The rotor core of a small motor needs insulating before it is wound. One piece goes on each end, so 4,000,000 a year.

The core is 5.5 long and 17.6 across: a 4.8 hub, three arms 2.5 wide, and shoes from 15.4 outward with 2 mm gaps between them. Pegs 0.82 across and 0.25 high may stand on the arms at radius 5. It spins in an 18.4 bore.

Each arm gets 380 turns of wire, 0.125 over the enamel, building up 1.9 mm. The wire must touch no steel and mustn't slide off at the ends.

A commutator body, 4.2 across, comes up to one core end along the axis. Its three keys, 1.3 wide and out to 5.9 diameter, lie midway between the arms, 1.25 to 2.45 from the core. Your part must clock them. Against each key, from 2.45 from the core, lies a copper tab 1 wide and out to 10 diameter, which is soldered after winding. At the other end, screw tips come within 2.7 of the core.

Wire has to be kept off the steel in the slots as well as on the end faces, so one PA6 moulding does both. Its end plate and slot liners are 0.5 mm thick, with 0.05 of play on the steel. The liners reach 2.7 mm down. Two pieces leave a 0.1 mm gap at mid-core, too narrow for the wire to pass.

The arms' shoulders are rounded to 0.5 mm so the wire bends without kinking. A 5.9 mm collar and three outer guards, 1.9 mm high and 7.6 wide, wall in the end turns. They end 2.4 mm above the core, under the screw tips.

Three slots in the collar, 1.4 mm wide, clock the commutator's keys. The 4.3 mm bore clears its body. Holes of 1 mm pass the core's pegs, which end 0.25 mm below the wire. At 17.2 mm across, the moulding stays 0.2 mm inside the core's surface.

The part in build123d (millimetres):

```python
"""Insulator. Lies on the core's end at z = 0; its liners reach down into the slots, so that the wire meets no steel."""

from build123d import *

CAN_D = 24
CAN_T = 0.8
CAN_BORE = CAN_D - 2 * CAN_T
FIT = 0.05  # play of a stamping in its seat
PLAY = 0.1  # play on each side of a moulding
POLES = 3
POLE_ANGLES = [k * 360 / POLES for k in range(POLES)]
MAGNET_T = 2
MAGNET_BORE = CAN_BORE - 2 * MAGNET_T
AIR_GAP = 0.4
CORE_D = MAGNET_BORE - 2 * AIR_GAP
LAMINATIONS, LAMINATION_T = 11, 0.5
CORE_L = LAMINATIONS * LAMINATION_T
HUB_D, ARM_W, SHOE_T, SLOT_OPENING, CORE_CORNER_R = 4.8, 2.5, 1.1, 2, 0.3
SHOE_BORE = CORE_D - 2 * SHOE_T
LOCK_D = 0.8
LOCK_R = 5
END_T, LINER_T, LINER_LEAD = 0.5, 0.5, 0.15  # the liners cover hub, arms and shoes
LINER_H = CORE_L / 2 - FIT  # those of the two insulators all but meet
LINED = 2 * (FIT + LINER_T)
BOBBIN_W = ARM_W + LINED
BOBBIN_EDGE_R = 0.5
COLLAR_D, GUARD_BORE = HUB_D + LINED, SHOE_BORE - LINED
INSULATOR_D = CORE_D - AIR_GAP
COIL_BUILD = 1.9
GUARD_H, GUARD_W, GUARD_T = COIL_BUILD, 7.6, 0.7  # collar and guards wall the end turns in
TAB_ANGLE = 180 / POLES  # the tabs lie between the poles
FLANGE_D = 4.2
KEY_W = 1.3
ON_BASE = (Align.CENTER, Align.CENTER, Align.MIN)
FROM_AXIS = (Align.MIN, Align.CENTER, Align.MIN)
OUTWARD = (Align.MIN, Align.CENTER)


def pole_outline(outside, grown=0, opening=SLOT_OPENING):
    """Three T-shaped poles on a hub, the first along +x; grown moves their faces into the slots."""
    with BuildSketch() as outline:
        Circle(outside / 2)
        Circle(SHOE_BORE / 2 - grown, mode=Mode.SUBTRACT)
        if opening:
            with PolarLocations(0, POLES, TAB_ANGLE):
                Rectangle(outside, opening, align=OUTWARD, mode=Mode.SUBTRACT)
        with PolarLocations(0, POLES):
            Rectangle(SHOE_BORE / 2, ARM_W + 2 * grown, align=OUTWARD)
        Circle(HUB_D / 2 + grown)
        fillet([v for v in outline.vertices() if abs(v.Y) > CORE_CORNER_R], CORE_CORNER_R)
    return outline.sketch


steel = pole_outline(CORE_D, FIT, opening=0)
with BuildPart() as insulator:
    with BuildSketch(Plane.XY.offset(-LINER_H)):  # shoes
        Circle(INSULATOR_D / 2)
        Circle(GUARD_BORE / 2, mode=Mode.SUBTRACT)
        with PolarLocations(0, POLES, TAB_ANGLE):
            Rectangle(CORE_D, SLOT_OPENING, align=OUTWARD, mode=Mode.SUBTRACT)
    extrude(amount=LINER_H + END_T)
    with BuildSketch(*[Plane.YZ.rotated((0, 0, angle)).offset(FLANGE_D / 2) for angle in POLE_ANGLES]) as saddle:  # round shoulders for the wire
        with Locations((0, -LINER_H)):
            Rectangle(BOBBIN_W, LINER_H + END_T, align=(Align.CENTER, Align.MIN))
        fillet(saddle.vertices().group_by(Axis.Y)[-1], BOBBIN_EDGE_R)
    extrude(amount=(SHOE_BORE - FLANGE_D) / 2)
    with Locations((0, 0, -LINER_H)):  # collar
        Cylinder(COLLAR_D / 2, LINER_H + END_T + GUARD_H, align=ON_BASE)
    with BuildSketch(Plane.XY.offset(END_T)):  # guards
        with PolarLocations(GUARD_BORE / 2, POLES):
            Rectangle(GUARD_W / 2, GUARD_W)
        Circle(GUARD_BORE / 2 + GUARD_T, mode=Mode.INTERSECT)
        Circle(GUARD_BORE / 2, mode=Mode.SUBTRACT)
    extrude(amount=GUARD_H)
    extrude(steel, amount=-LINER_H, mode=Mode.SUBTRACT)
    chamfer(insulator.edges().group_by(Axis.Z)[0], LINER_LEAD)
    Hole(FLANGE_D / 2 + FIT)
    with Locations((0, 0, END_T)):  # slots for the commutator's keys, which also keep the collar off the hot tabs
        with PolarLocations(0, POLES, TAB_ANGLE):
            Box(COLLAR_D, KEY_W + 2 * FIT, GUARD_H, align=FROM_AXIS, mode=Mode.SUBTRACT)
    with PolarLocations(LOCK_R, POLES):
        Hole(LOCK_D / 2 + PLAY)

result = insulator.part
```
